Pin 1's circuit runs from a plug blade to a solid wire of 22 to 26 AWG, carries 1.5 A, and must press on the blade with at least 0.98 N through 750 matings. Dimensions are from the middle of the socket face's lower edge: the blade slides along a line 3.57 mm to the right, above a pivot of 1.12 mm radius centred 5.27 mm back and 3.32 mm up, and a stop holds the free end down at 7.24 mm up, 9.7 mm back. A groove 0.62 mm wide, with its roof 1.95 mm up from 10.5 mm back, and rising at 4° from there toward the face so that the strip can lift, leads back 2.5 mm to the right, shifts to 3.54 mm between 17.5 and 18.5 mm back, and ends at a slot 2.22 mm wide, centred 4.27 mm right and 24.3 mm back over a floor 1.09 mm up; the wire's centre is 7.6 mm up, and 2,000,000 are made yearly.

A single strip avoids any joint between blade and wire. It is spring-temper phosphor bronze, 0.4 mm thick, stamped in a progressive die and bent at the nose on a multi-slide. Nickel covers it, with gold where the plug wipes and tin on the fork.

The spring rises at 30° and stands 0.4 mm above its stop when free, so it is preloaded before a plug arrives. The strip changes lane in the nose, between the groove at 2.5 mm and the blade's line at 3.57 mm.

At the wire it becomes a fork, 2.3 mm wide at its hips, which are a 0.08 mm press fit in the slot. The slit is 0.32 mm, under the 0.40 mm copper of 26 AWG, and a V mouth 1.1 mm wide guides the wire in. A heel stands on the floor and takes the closing force.

About 30 mm of 0.196 mm² strip has some 18 milliohms, which loses 0.04 W at 1.5 A.

CAD program (FreeCAD, mm):

```python
"""Contact 1."""

import FreeCAD as App
import Part
from FreeCAD import Vector
from math import cos, radians, sin, tan

DRAFT = 0.5
SLOPE = tan(radians(DRAFT))
FAR = 60  # beyond every piece
FACE_H = 16
PITCH = 1.02
FLOOR_Z = 1.3
STRIP_T, STRIP_W, BEND_R, RUN_Z = 0.4, 0.49, 0.8, 1.5
NOSE_Y, NOSE_R, SPRING_ANGLE, SPRING_L = 4.75, 1.12, 30, 6.6
RUN_1_X = 2.5
CROSS_Z, CROSS_TOP = 2.4, 3.2
FORK_X, FORK_Y, WIRE_Z = 4.27, 24.3, 7.6
FORK_W, TIP_W, FORK_OVER, HIP_Z = 2.3, 1.5, 1.6, 3.4
SLIT_W, SLIT_L, MOUTH_W, MOUTH_L = 0.32, 5.4, 1.1, 0.6  # pinches copper of 22 to 26 AWG
NECK_Z = RUN_Z + STRIP_T + BEND_R
NECK_X, HEEL_X = 3.54, 5.42
BODY_W = 14.6
DECK_Z = 3.5


def both_sides(half):
    return half + [(-u, v) for u, v in reversed(half)]


def floor_z(y):
    return FLOOR_Z - y * SLOPE


def lane(pin):
    return (4.5 - pin) * PITCH


def spring_point(along, over):
    """y and z on the spring: along it from the nose, and over its underside."""
    c, s = cos(radians(SPRING_ANGLE)), sin(radians(SPRING_ANGLE))
    r = NOSE_R + over
    return NOSE_Y + along * c - r * s, RUN_Z + STRIP_T + NOSE_R + along * s + r * c


def band(line, width):
    """The outline of a strip along a line of points, with mitred corners and square ends."""
    points = [Vector(x, y, 0) for x, y in line]
    ways = [(b - a).normalize() for a, b in zip(points, points[1:])]
    sides = [Vector(-way.y, way.x, 0) for way in ways]
    mitres = [(a + b) * (width / 2 / (1 + a.dot(b))) for a, b in zip(sides[:1] + sides, sides + sides[-1:])]
    outline = [p - m for p, m in zip(points, mitres)] + [p + m for p, m in zip(points, mitres)][::-1]
    return [(p.x, p.y) for p in outline]


def fork_outline():
    """The fork from the front (x, z): a heel that stands on the floor beside the neck, hips, tapered arms, V mouth and slit."""
    sole, tip = floor_z(FORK_Y - STRIP_T / 2), WIRE_Z + FORK_OVER
    root, relief = tip - SLIT_L, NECK_Z + STRIP_T / 2
    far, near, toe = (NECK_X + u for u in (-STRIP_W / 2, STRIP_W / 2, STRIP_W / 2 + SLIT_W))
    foot = [(far, relief), (far, NECK_Z), (near, NECK_Z), (near, relief), (toe, relief), (toe, sole), (HEEL_X, sole)]
    arm = [(FORK_W / 2, root), (TIP_W / 2, tip), (MOUTH_W / 2, tip),
           (SLIT_W / 2, tip - MOUTH_L), (SLIT_W / 2, root + SLIT_W / 4), (SLIT_W / 4, root)]
    return foot + [(FORK_X + u, z) for u, z in both_sides(arm)] + [(FORK_X - FORK_W / 2, HIP_Z)]


def polygon_face(points):
    return Part.Face(Part.makePolygon(points + points[:1]))


def side_face(*pieces):
    """A face in the YZ plane, from lines (two points) and arcs (three points)."""
    edges = []
    for piece in pieces:
        points = [Vector(0, y, z) for y, z in piece]
        curve = Part.Arc(*points) if len(points) == 3 else Part.LineSegment(*points)
        edges.append(curve.toShape())
    return Part.Face(Part.Wire(edges))


pin = 1

# Nose and spring from the side, then from the front, where the strip changes lane
nose_z = RUN_Z + STRIP_T + NOSE_R
front = [(RUN_1_X, 0), (RUN_1_X, CROSS_Z), (lane(pin), CROSS_TOP), (lane(pin), FACE_H)]
nose_bottom, nose_top = (NOSE_Y, RUN_Z), (NOSE_Y, RUN_Z + STRIP_T)
outer_start, outer_end = spring_point(0, STRIP_T), spring_point(SPRING_L, STRIP_T)
inner_start, inner_end = spring_point(0, 0), spring_point(SPRING_L, 0)
spring_side = side_face(
    (nose_bottom, (NOSE_Y - NOSE_R - STRIP_T, nose_z), outer_start),
    (outer_start, outer_end),
    (outer_end, inner_end),
    (inner_end, inner_start),
    (inner_start, (NOSE_Y - NOSE_R, nose_z), nose_top),
    (nose_top, nose_bottom),
).extrude(Vector(BODY_W, 0, 0))
spring_front = polygon_face([Vector(x, 0, z) for x, z in band(front, STRIP_W)]).extrude(Vector(0, FAR, 0))
spring = spring_side.common(spring_front)

# The run and its neck, from the side and then from above
bend_y = FORK_Y - BEND_R - STRIP_T / 2
back, inside = FORK_Y + STRIP_T / 2, FORK_Y - STRIP_T / 2
neck_top = NECK_Z + STRIP_T / 2
outer_mid = (BEND_R + STRIP_T) * cos(radians(45))
inner_mid = BEND_R * cos(radians(45))
line = [(RUN_1_X, NOSE_Y), (RUN_1_X, 17.5), (NECK_X, 18.5), (NECK_X, FAR)]
run_side = side_face(
    (nose_bottom, (bend_y, RUN_Z)),
    ((bend_y, RUN_Z), (bend_y + outer_mid, NECK_Z - outer_mid), (back, NECK_Z)),
    ((back, NECK_Z), (back, neck_top)),
    ((back, neck_top), (inside, neck_top)),
    ((inside, neck_top), (inside, NECK_Z)),
    ((inside, NECK_Z), (bend_y + inner_mid, NECK_Z - inner_mid), (bend_y, RUN_Z + STRIP_T)),
    ((bend_y, RUN_Z + STRIP_T), nose_top),
    (nose_top, nose_bottom),
).extrude(Vector(BODY_W, 0, 0))
run_above = polygon_face([Vector(x, y, 0) for x, y in band(line, STRIP_W)]).extrude(Vector(0, 0, DECK_Z))
run = run_side.common(run_above)

fork = polygon_face([Vector(x, back, z) for x, z in fork_outline()]).extrude(Vector(0, -STRIP_T, 0))

result = run.fuse(fork).fuse(spring).removeSplitter()
Part.show(result)
```
